- Senses worn brush holders on one pole of a 500 V conductor rail and lifts a steel flap.
- Datum: axis of a 3.2 mm shaft, on which it swings 8°. y rearward, z toward the track's web, which lies at z 3.4.
- Flap: 0.91 mm sheet, top at z −4.2. Notch 4.7 mm wide, from its front edge to y 4.2; window 4.7 mm wide, y 21.2 to 24.4. The feeler must hold in these without loose fasteners.
- Above the window, a steel sheet at z 1.9 limits height at full swing.
- Passes a 3.5 mm rail gap; wanders 0.5 mm each way.
- Worn holders reach z −20.8 to −18.3, moving rearward, sometimes forward, and press with 10 N. They must lift it either way. This pole's holder runs on the +x side.
- Keep 4.5 mm brush lanes free, centred at x ±7.
- 8 mm of insulation from holder to flap; V-0; carbon dust, no oil.
- 1,500 a year.

It must insulate, slide dry and grip sheet metal, so it is moulded in flame-retardant PA6. At 1,500 a year a simple two-plate mould is justified. It pulls along the shaft's axis, which forms the 3.4 mm bore without slides; most faces have 1 degree of draft.

The fin is 2 mm thick, so with its wander it takes 3 mm of the gap. The shoe is 8 mm wide, which leaves each brush 5 mm at worst, and its toe is pointed to lead the brush past.

A 27.5 degree ramp lifts the feeler in normal running. On the +x side a long skid adds a tail for reversing, 29 degrees at the tip and 18 at the heel. At 29 degrees throughout, it would jam at a friction of about 0.34.

The head keys into the notch. Behind it a hooked stud rises through the window, and its nose wedges the sheet onto a rib, 0.1 mm tight. The rib also leads side knocks into the flap.

The model, in CadQuery:

```python
"""Feeler."""

import cadquery as cq
from math import radians, tan

FLAP_T = 0.91
FLAP_TOP = -4.2
FLAP_UNDER = FLAP_TOP - FLAP_T
FIN_T, FIN_FRONT, FIN_REAR, FIN_NOSE = 2, -2.8, 23, -8.3
FIN_HOLE, FIN_HOLE_AT = 1.2, (-1.3, -6.6)
HEAD_W, HEAD_TOP, HEAD_BOTTOM, HEAD_R, HEAD_BORE = 4.5, 2.9, -4.8, 2.2, 3.4
STUD_FRONT, STUD_TOP, HOOK_L = 21.2, -1.5, 1.2  # past full swing the stud's top meets the steel sheet above
HOOK_GRIP = 0.1  # the stud's nose wedges the flap down on the rib
RIB_FRONT, RIB_UNDER = 6, FLAP_UNDER - 1.5  # leads a side knock on the fin into stud and flap
RAMP_ANGLE, HEEL_Y, HEEL_R = 27.5, 21.5, 2
HEEL_Z = FIN_NOSE - (HEEL_Y - FIN_FRONT) * tan(radians(RAMP_ANGLE))
SHOE_W, SHOE_TOP = 8, -18.5
SHOE_LAND = 0.8  # blunt ends for the mould
LIP_HEEL, LIP_R, LIP_REAR = 22.2, 4, 24.7
SKID_FRONT, SKID_REAR = 14, 29  # lifts the flap through its stroke in either direction
BACK_ANGLE, END_ANGLE = 18, 29  # its tail is flattest at the heel, where a reversing holder would jam
CROWN_Y, CROWN_R = 25, 28  # the arc between the two slopes
TOE_L = 5  # in plan the toe is pointed, to lead a brush past
SKEW_FRONT, SKEW_X = 24.8, SHOE_W / 2 - SHOE_LAND  # the skid's tail narrows toward its pole
BLEND_R, EDGE_R, DRAFT = 0.6, 0.3, 1


def outline(*corners):
    """A polygon of (x, y) and rounded (x, y, radius) corners."""
    wire = cq.Wire.makePolygon([cq.Vector(*c[:2]) for c in corners], close=True)
    for x, y, radius in (c for c in corners if len(c) == 3):
        corner = cq.Vertex.makeVertex(x, y, 0)
        wire = wire.fillet2D(radius, [min(wire.Vertices(), key=corner.distance)])
    return wire


def drafted(profile, reach):
    """A profile of the YZ plane, drawn out to x = reach with draft."""
    end = profile.offset2D(-abs(reach) * tan(radians(DRAFT)), "intersection")[0]
    solid = cq.Solid.makeLoft([profile, end.translate(cq.Vector(0, 0, reach))])
    return cq.Workplane(obj=solid.moved(cq.Plane.named("YZ").location))


def round_edge(body, point, radius):
    """Fillet the edge that passes nearest to the point."""
    spot = cq.Vertex.makeVertex(*point)
    return body.edges().sort(lambda e: e.distance(spot))[0].fillet(radius)


def on_ramp(y):
    """The point of the feeler's front ramp at y."""
    return y, HEEL_Z + (HEEL_Y - y) * tan(radians(RAMP_ANGLE))


side, land, nose = SHOE_W / 2, SHOE_TOP - SHOE_LAND, STUD_FRONT - HOOK_L
toe = (FIN_FRONT + (FIN_NOSE - land) / tan(radians(RAMP_ANGLE)), land)
crown = HEEL_Z + (CROWN_Y - HEEL_Y) * tan(radians(BACK_ANGLE))
tail = crown + (SKID_REAR - CROWN_Y) * tan(radians(END_ANGLE))
lip = outline((toe[0], SHOE_TOP), toe, (*on_ramp(LIP_HEEL), LIP_R), (LIP_REAR, land), (LIP_REAR, SHOE_TOP, EDGE_R))
skid = outline((SKID_FRONT, tail + SHOE_LAND), on_ramp(SKID_FRONT), (HEEL_Y, HEEL_Z, HEEL_R),
               (CROWN_Y, crown, CROWN_R), (SKID_REAR, tail), (SKID_REAR, tail + SHOE_LAND),
               (HEEL_Y, SHOE_TOP + SHOE_LAND))
plan = [(-side, SKID_REAR), (-side, HEEL_Y), (0, SKID_FRONT - TOE_L),
        (side, SKID_FRONT + TOE_L), (side, SKID_REAR), (SKEW_X, SKID_REAR), (0, SKEW_FRONT)]
fin = outline((FIN_FRONT, FLAP_TOP), (FIN_FRONT, FIN_NOSE), toe, (FIN_REAR, land), (FIN_REAR, FLAP_UNDER),
              (-FIN_FRONT, FLAP_UNDER), (-FIN_FRONT, FLAP_TOP))
head = outline((FIN_FRONT, HEAD_BOTTOM), (-FIN_FRONT, HEAD_BOTTOM),
               (-FIN_FRONT, HEAD_TOP, HEAD_R), (FIN_FRONT, HEAD_TOP, HEAD_R))
hooked_stud = outline((STUD_FRONT, FLAP_UNDER), (RIB_FRONT, FLAP_UNDER), (RIB_FRONT, RIB_UNDER),
                      (FIN_REAR, RIB_UNDER), (FIN_REAR, STUD_TOP, EDGE_R), (STUD_FRONT, STUD_TOP),
                      (nose, STUD_TOP - HOOK_L), (nose, FLAP_TOP + HOOK_GRIP), (STUD_FRONT, FLAP_TOP - HOOK_GRIP))

feeler = drafted(lip, -side).union(drafted(skid, side))
feeler = feeler.intersect(cq.Workplane("XY").polyline(plan).close().extrude(HEEL_Z))
for profile, width in ((fin, FIN_T), (head, HEAD_W)):
    feeler = feeler.union(drafted(profile, width / 2).union(drafted(profile, -width / 2)))
feeler = feeler.union(
    cq.Workplane("YZ").placeSketch(cq.Sketch().face(hooked_stud)).extrude(HEAD_W / 2, both=True)
)
for x in (-FIN_T / 2, FIN_T / 2):
    feeler = round_edge(feeler, (x, FIN_REAR, SHOE_TOP / 2), EDGE_R)
feeler = round_edge(feeler, (-FIN_T / 2, HEEL_Y, SHOE_TOP), BLEND_R)
feeler = feeler.cut(
    cq.Workplane("YZ")
    .circle(HEAD_BORE / 2)
    .moveTo(*FIN_HOLE_AT)
    .circle(FIN_HOLE / 2)
    .extrude(HEAD_W, both=True)
)

result = feeler
```
